Pivoting foot of a dropout fuse holder, carrying 100 A; 20,000 a year, outdoors. Datum: pivot axis and mid-plane, holder shut.
- Hinge: open-topped slots, 13.5 mm wide, in cheeks 30 to 36 mm out. Keepers behind the slots, 10.5 mm up and 25.5 to 30 mm out, must hold it down for the first 90° of opening, then release it.
- Contact leaves press forwards at 16 mm behind, 17 to 29 mm out, and should help it open.
- Fuse tube: fork with a 14 mm gap on a 5 mm pin, 16 mm forward and 37 mm up. Its tooth rests against a face 12 mm forward.
- Flipper: channel 20 mm wide on a 5 mm axle along the pivot axis; its stop is a roof 8 mm up.
- Link tail: 4 mm, under an M8 bolt at the back.
- A hookstick's 19 mm knob lifts the holder out.

So many jobs on one axis suggest a casting. Aluminium bronze conducts, is strong and doesn't rust. Sand patterns are cheap, only the fits are machined, and silver goes on for the contacts.

Each end steps outwards. A lobe reaches 16 mm back to the leaf, its centre 5 mm above the axis, so the leaf's push turns the holder open. Then comes a sector of 12 mm radius, and last a 13 mm pivot reaching 40 mm out. The keeper's edge is 12.5 mm from the axis, so the sector passes with 0.5 mm to spare. It spans 120 degrees and leaves the keeper after about 100.

The middle drum has a 21 mm pocket for the flipper, with 5 mm walls. Above it a 12 mm neck fits the fork, holds the toggle pin in a tight 4.97 mm hole and carries the milled stop face.

A 9 mm thick leg at the back takes the cable bolt. The lifting eye is an arch with a 30 x 20 mm window, which passes the knob.

The model, in build123d:

```python
"""Trunnion."""

from build123d import *

DRAFT = 1
STOCK = 2
THROUGH = 100
PIVOT_D = 13
PIVOT_Y = 40
DRUM_AT, DRUM_R, DRUM_Y = (-2, 2), 15, 15.5
SECTOR_R = 12
SECTOR_ARC = (105, 120)
SECTOR_Y = 29.5
LOBE_AT = (-11, 5)
LOBE_R = 5
LOBE_Y = 24
TOGGLE = (16, 37)
TOGGLE_SEAT = 4.97
KNUCKLE_R = 7
NECK_W = 12
EYE_AT, EYE_R, EYE_T, EYE_X, EYE_W, WINDOW = (-11, 24), 28, 4.5, -15, 29, (30, 20)  # the window passes a hookstick's 19 mm knob
LEG_ANGLE, LEG_L, LEG_T, LEG_W, STUD_AT, STUD_D = 135, 47, 9, 18, 32, 8
ROOF_Z = 8
POCKET_W = 21
STOP_X = 12
STOP_TOP = 30
AXLE_D = 5
UP = (Align.CENTER, Align.CENTER, Align.MIN)
DOWN = (Align.CENTER, Align.CENTER, Align.MAX)
STUD_SEAT = Rot(0, -LEG_ANGLE, 0) * Pos(STUD_AT, 0, LEG_T)


def drafted(width, draft=DRAFT, mode=Mode.ADD, parting=Plane.XZ):
    """Extrudes the sketch to both sides of its parting plane."""
    half = extrude(amount=width / 2, taper=draft, mode=Mode.PRIVATE)
    add(half + half.mirror(parting), mode=mode)


def cross_hole(d, at=(0, 0)):
    with Locations(Plane.XZ * Pos(*at)):
        Cylinder(d / 2, THROUGH, mode=Mode.SUBTRACT)


def cam(lobed):
    """The outline of the trunnion's sector, with or without the contact lobe."""
    with BuildSketch() as profile:
        with BuildLine():
            CenterArc((0, 0), PIVOT_D / 2, -90, 180)
            CenterArc((0, 0), SECTOR_R, *SECTOR_ARC)
            if lobed:
                CenterArc(LOBE_AT, LOBE_R, 60, 180)
        make_hull()
    return profile.sketch


def trunnion_casting():
    with BuildPart() as casting:
        with BuildSketch(Plane.XZ):  # lifting eye
            with Locations(EYE_AT):
                Circle(EYE_R)
                Circle(EYE_R - EYE_T, mode=Mode.SUBTRACT)
            split(bisect_by=Plane.ZX.offset(TOGGLE[1] - 6))
        drafted(EYE_W + 2)
        with BuildSketch(), Locations((EYE_X, 0)):
            Ellipse(EYE_R - 3, EYE_W / 2)
            Rectangle(THROUGH, NECK_W)
        extrude(amount=THROUGH, mode=Mode.INTERSECT)
        with BuildSketch(Plane.XZ):  # neck, with the toggle's stop face and knuckle
            Polygon((0, 12), (STOP_X + STOCK, 9), (STOP_X + STOCK, STOP_TOP + 1), (19, 33), (11, 41), (3, 25), align=None)
            with Locations(TOGGLE):
                Circle(KNUCKLE_R)
        drafted(NECK_W)
        with BuildSketch(Plane.XZ):  # leg for the cable bolt
            RectangleRounded(LEG_L, LEG_T, 2, rotation=LEG_ANGLE, align=Align.MIN)
        drafted(LEG_W)
        with BuildSketch(Plane.XZ), Locations(DRUM_AT):
            SlotCenterToCenter(2, 2 * DRUM_R)
        drafted(2 * (DRUM_Y + STOCK), 2 * DRAFT)
        with BuildSketch(Plane.XZ):  # stock for the cams
            SlotArc(Edge.make_line((-4, 1), (-7, 2)), 2 * SECTOR_R + 3)
        drafted(2 * (SECTOR_Y + STOCK), 2 * DRAFT)
        with BuildSketch(Plane.XZ):
            Circle(PIVOT_D / 2 + STOCK + 1.2)
        drafted(2 * (PIVOT_Y + STOCK), 2 * DRAFT)
    return casting.part


with BuildPart() as chips:  # one end is milled to its cam and pivot
    with Locations(Plane.XZ.offset(DRUM_Y)):
        Cylinder(2 * SECTOR_R, PIVOT_Y, align=UP)
    for y in (LOBE_Y, SECTOR_Y):
        with BuildSketch(Plane.XZ):
            add(cam(lobed=y == LOBE_Y))
        extrude(amount=y, mode=Mode.SUBTRACT)
    with Locations(Plane.XZ):
        Cylinder(PIVOT_D / 2, PIVOT_Y, align=UP, mode=Mode.SUBTRACT)
    mirror(about=Plane.XZ)
with BuildPart() as trunnion:
    add(trunnion_casting())
    add(chips.part, mode=Mode.SUBTRACT)
    with Locations((0, 0, ROOF_Z)):
        Box(THROUGH, POCKET_W, THROUGH, align=DOWN, mode=Mode.SUBTRACT)
    with BuildSketch(Plane.XY.offset(STOP_TOP)), Locations((STOP_X + NECK_W / 2, 0)):  # stop face
        Rectangle(NECK_W, 2 * PIVOT_Y)
    extrude(amount=-THROUGH, mode=Mode.SUBTRACT)
    with BuildSketch(Plane.XY.offset(TOGGLE[1])), Locations((EYE_X, 0)):
        SlotOverall(*WINDOW)
    extrude(amount=THROUGH, mode=Mode.SUBTRACT)
    cross_hole(AXLE_D)
    cross_hole(TOGGLE_SEAT, TOGGLE)
    with Locations(STUD_SEAT):
        Hole(STUD_D / 2, LEG_T + 1)

result = trunnion.part
```
